- Stands beside a conveyor's mouth, and holds and shields one bar of a safety light curtain.
- The bar is 35 mm wide, 45 mm deep and 1,350 mm long, centred 925 mm above the floor. Its back has two M5 threads, 1,200 mm apart. Its front looks level across the lane at a second bar.
- Below is an 8 mm foot plate; a flat cap closes the top.
- The bar's 5 mm cable leaves on the side away from the lane, 90 mm above the floor, through a grommet for a 20 mm hole.
- Passing pallets and people must not touch the bar's front.
- Load: 300 N from a person, in any direction, 1,100 mm up.
- Needed: 16 a year.

The bar must see out on one side and be covered on the other three, which calls for a channel. I fold it from 3 mm S235 sheet with two bends, 90 mm wide, 85 mm deep and 1,690 mm tall. Every hole is laser-cut in the flat sheet. A closed tube would need a long window cut in it, and the bar could not be put in from the front.

The bar is screwed to the inside of the web. Its 45 mm depth and the 3 mm web leave the flanges standing 37 mm past its front, so a pallet that brushes by meets steel first. Inside, 24.5 mm remain on each side of the bar for the cable and for fingers.

The 300 N push makes 328 N m at the foot. In the channel's weaker direction the modulus is about 10,500 mm³, so the stress is 31 MPa.

The web has two 5.5 mm holes for the bar and one of 20 mm for the grommet. The top ends about 100 mm above the bar.

The part in OpenSCAD (millimetres):

```openscad
// Curtain post. Channel that shields a light curtain; it opens toward -x, the lane's side. z = 0 is the top of the foot plate, 8 above the floor.

$fn = 96;
eps = 0.01;

CLEAR_5 = 5.5;  // ISO 273 medium
CURTAIN_POST = [85, 90, 3];
CURTAIN_POST_H = 1690;
CURTAIN_FOOT = [110, 170, 8];
LIGHT_BAR_Z = 925;
LIGHT_BAR_SCREWS = 1200;
CABLE_HOLE = 20;
CABLE_HOLE_Z = 90;

w = CURTAIN_POST[0];
d = CURTAIN_POST[1];
t = CURTAIN_POST[2];

// Rectangle from x0 to x1, centred on y = 0, with its corners at x1 rounded.
module bent(x0, x1, depth, r) {
    hull() {
        translate([x0, -depth / 2]) square([x1 - x0 - r, depth]);
        for (side = [-1, 1])
            translate([x1 - r, side * (depth / 2 - r)]) circle(r);
    }
}

// Section of the sheet; the inside radius is its thickness.
module folded() {
    difference() {
        bent(-w / 2, w / 2, d, 2 * t);
        bent(-w / 2 - eps, w / 2 - t, d - 2 * t, t);
    }
}

// Hole through the web, at a height above the floor.
module web_hole(diameter, height) {
    translate([w / 2 - t - eps, 0, height - CURTAIN_FOOT[2]])
        rotate([0, 90, 0])
            cylinder(h = t + 2 * eps, d = diameter);
}

difference() {
    linear_extrude(CURTAIN_POST_H) folded();
    for (side = [-1, 1])
        web_hole(CLEAR_5, LIGHT_BAR_Z + side * LIGHT_BAR_SCREWS / 2);
    web_hole(CABLE_HOLE, CABLE_HOLE_Z);
}
```
